A drone's folding propeller has two blades that swing on bolts. The hub holds the lower end of each bolt; this part holds the upper end.

Datum: rotor axis, on the hub's top face.

- Hub post: 36 × 27 mm (x by y), with four M4 screws at (±12.5, ±8) and an open 16 mm bore in the middle.
- Blade bolts at (0, ±30): 8 mm shoulder, relieved to 7.5 mm over the last 2 mm under the head; head 13 mm across resting on this part.
- Under it at each bolt lie a 29 mm slippery washer and a 32 mm round blade root.
- Each blade weighs 97 g, with its centre of mass about 200 mm from the axis. Top speed is 3400 r/min. This part takes about half the pull.
- Rain and dust.
- Low drag, no loose edges.

900 are needed a year.

The pull sets the job: 0.097 kg × 0.2 m × (356 rad/s)² = 2.5 kN a blade, of which about 1.3 kN comes here. The two blades pull in opposite directions, so a flat plate from bolt to bolt carries the force in tension.

I cut it from 3 mm 6061-T6 and anodise it. Beside a bolt hole about 68 mm² is left, which gives 19 MPa. The bolt's relief takes up the top 2 mm of the hole, so the shoulder presses only on the lowest 1 mm of its wall, with 1300 / (8 × 1) = 163 MPa. That is not low, but it stays well under the metal's yield strength of about 275 MPa. Pressing so low, the bolt also bends the plate: 1300 N × 1 mm from its mid-plane, over 22.6 × 3² / 6 = 34 mm³ beside the hole, adds 38 MPa at the underside. With the tension that makes 57 MPa, about a fifth of yield, which is low enough for a load that comes back with every flight.

The bolt holes are reamed to 8.03 mm, so the shoulders have little play. The ends have a 15 mm radius: they cover the 29 mm washers but stay inside the blade roots. The middle widens to 42 mm round the four M4 holes. There is no centre hole, so the plate also covers the hub's bore.

CAD program (CadQuery, mm):

```python
"""Propeller cap."""

import math
import cadquery as cq

CLEAR = {3: 3.4, 4: 4.5, 5: 5.5, 6: 6.6}
HUB_SCREWS = [(sx * 12.5, sy * 8) for sx in (1, -1) for sy in (1, -1)]
BLADE_Y = 30
ROOT_D = 32
BOLT_D = 8
PROP_BOSS_D = 42
CAP_T = 3
CAP_BORE = BOLT_D + 0.03


def polar(r, degrees):
    return (r * math.cos(math.radians(degrees)), r * math.sin(math.radians(degrees)))


BLADE_PIVOTS = [(0, BLADE_Y), (0, -BLADE_Y)]


def prop_bar():
    """The outline stretched round the middle boss and the two blade roots."""
    end, middle = ROOT_D / 2 - 1, PROP_BOSS_D / 2
    lean = math.degrees(math.asin((middle - end) / BLADE_Y))
    mx, my = polar(middle, lean)
    ex, ey = polar(end, lean)
    ey += BLADE_Y
    return (
        cq.Workplane("XY")
        .moveTo(mx, -my)
        .threePointArc((middle, 0), (mx, my))
        .lineTo(ex, ey)
        .threePointArc((0, BLADE_Y + end), (-ex, ey))
        .lineTo(-mx, my)
        .threePointArc((-middle, 0), (-mx, -my))
        .lineTo(-ex, -ey)
        .threePointArc((0, -BLADE_Y - end), (ex, -ey))
        .close()
    )


result = (
    prop_bar()
    .pushPoints(HUB_SCREWS)
    .circle(CLEAR[4] / 2)
    .pushPoints(BLADE_PIVOTS)
    .circle(CAP_BORE / 2)
    .extrude(CAP_T)
)
```
